The monochromator of our spectrophotometer is a box with an open top. This plate closes it against room light and carries the wavelength drive, where 0.03 mm at the cam is one nanometre. It must return to the same place whenever it is removed.

From the centre of the rim, 129 mm square, x right, y back, in mm:

- M3 threads in the rim: (±59, ±59). Dowels, 3 mm: (-52, -59) and (59, 52).
- Bushes with 12.03 mm seats and 15 mm shoulders: knob (22, -2.7), grating (-23.8, 23.8).
- Stop pins, 3 mm: (39, 3.3) and (30.9, 13).
- Return spring's pin, 3 mm: (-43.5, 57.3).
- Pointer, two M3 screws from above: (-54, -2.7) and (-46, -2.7).

A knob forced with 500 N mm strikes a stop pin 18 mm from its axis and 5.6 mm above the rim: 28 N. A friction spring presses down round the knob's bush with 27 N. The cam's own pin sweeps 4.5 mm above the rim. Yearly need: 1,000.

Two things matter here: the distance between knob and grating axes, and the plate's place on the box. Both depend on holes, so a flat plate is enough. I laser-cut it from 4 mm aluminium 5052, 129 mm square with 6 mm corners to match the rim. The bush and pin seats are then reamed in one set-up, which keeps the axes in step.

One dowel enters a round hole. The other enters a slot 4.5 mm long and 3 mm wide that points at the first, so the plate cannot turn, yet a small error in dowel spacing does not jam it. The slot is milled to width in the same set-up as the reaming. Left as the laser cuts it, it could have 0.1 mm of play, which over the 157 mm between the dowels moves the end of the grating's 48 mm arm by 0.1 x 48 / 157 = 0.03 mm, a whole nanometre. The four rim screws pass through 3.6 mm holes and only clamp.

Four millimetres leaves 0.5 mm under the cam's sweeping pin. It gives the pointer's M3 screws 4 / 0.5 = 8 turns of thread. A stop pin is struck 3.6 mm above the plate's middle, so the pressure at the edge of its hole is 28 / (3 x 4) + 6 x 28 x 3.6 / (3 x 4^2) = 15 MPa, which aluminium carries easily.

The part in FreeCAD (millimetres):

```python
"""Drive plate. The centre of the rim lies at BOX_AT, (61.5, -67.3), not at the origin; z = 0 is the plate's underside, on the rim."""

import FreeCAD as App
import Part
from FreeCAD import Vector
from math import asin, cos, degrees, radians, sin


def radial(r, angle):
    return Vector(r * cos(radians(angle)), r * sin(radians(angle)), 0)


PIN_D = 3
KNOB = Vector(83.5, -70, 0)
FOCAL = 100
THROW = 65
FOLD = 30
ENTRANCE = Vector(-6, -76, 0)
COLLIMATOR = ENTRANCE + radial(FOCAL, 0)
GRATING = COLLIMATOR + radial(THROW, 180 - FOLD)
FOCUSER = GRATING + radial(THROW, -2 * FOLD)
BOX = 129
BOX_R = 6
PLATE_T = 4
MIRROR_ROOM = 32
BOX_AT = Vector(COLLIMATOR.x + MIRROR_ROOM - BOX / 2, FOCUSER.y - MIRROR_ROOM + BOX / 2, 0)
BOX_SCREWS = [BOX_AT + Vector(x, y, 0) for x in (-59, 59) for y in (-59, 59)]
DOWEL_OFFSET, DOWEL_SLOT, DOWEL_WAY = 7, 4.5, 45  # two dowels set the drive plate on the housing, in a hole and a slot
DOWELS = [BOX_SCREWS[0] + Vector(DOWEL_OFFSET, 0, 0), BOX_SCREWS[3] - Vector(0, DOWEL_OFFSET, 0)]
SHORTEST, LONGEST, SET_AT = 355, 655, 450
BUSH_SEAT = 12
ARM_TAIL = 20
ARM_ANGLE = -6
STOP_R = 18
STOP_ANGLE = 275
POINTER_SCREWS = [Vector(-76, 0, 0), Vector(-68, 0, 0)]
ANCHORS = [GRATING - radial(ARM_TAIL, ARM_ANGLE), Vector(18, -10, 0)]
STOPS = [KNOB + radial(STOP_R, STOP_ANGLE + SET_AT - nm + way * 2 * degrees(asin(PIN_D / 2 / STOP_R))) for nm, way in ((SHORTEST, 1), (LONGEST, -1))]
PLATE_SEATS = [(KNOB, BUSH_SEAT), (GRATING, BUSH_SEAT)] + [(p, PIN_D) for p in STOPS + ANCHORS[1:] + DOWELS[:1]]


def plate_blank():
    blank = Part.makeBox(BOX, BOX, PLATE_T, BOX_AT - Vector(BOX / 2, BOX / 2, 0))
    corners = [e for e in blank.Edges if e.BoundBox.ZLength > PLATE_T / 2]
    blank = blank.makeFillet(BOX_R, corners)
    return blank.cut([Part.makeCylinder(1.8, PLATE_T, p) for p in BOX_SCREWS])


def slot(length, width, height):
    x, r = (length - width) / 2, width / 2
    outline = Part.Wire([
        Part.LineSegment(Vector(-x, -r, 0), Vector(x, -r, 0)).toShape(),
        Part.Arc(Vector(x, -r, 0), Vector(x + r, 0, 0), Vector(x, r, 0)).toShape(),
        Part.LineSegment(Vector(x, r, 0), Vector(-x, r, 0)).toShape(),
        Part.Arc(Vector(-x, r, 0), Vector(-x - r, 0, 0), Vector(-x, -r, 0)).toShape(),
    ])
    return Part.Face(outline).extrude(Vector(0, 0, height))


plate = plate_blank()
for place, d in PLATE_SEATS + [(KNOB + p, 3) for p in POINTER_SCREWS]:
    plate = plate.cut(Part.makeCylinder(d / 2, PLATE_T, place))
dowel_slot = slot(DOWEL_SLOT, PIN_D, PLATE_T)
dowel_slot.Placement = App.Placement(DOWELS[1], App.Rotation(Vector(0, 0, 1), DOWEL_WAY))
plate = plate.cut(dowel_slot)

result = plate
Part.show(result)
```
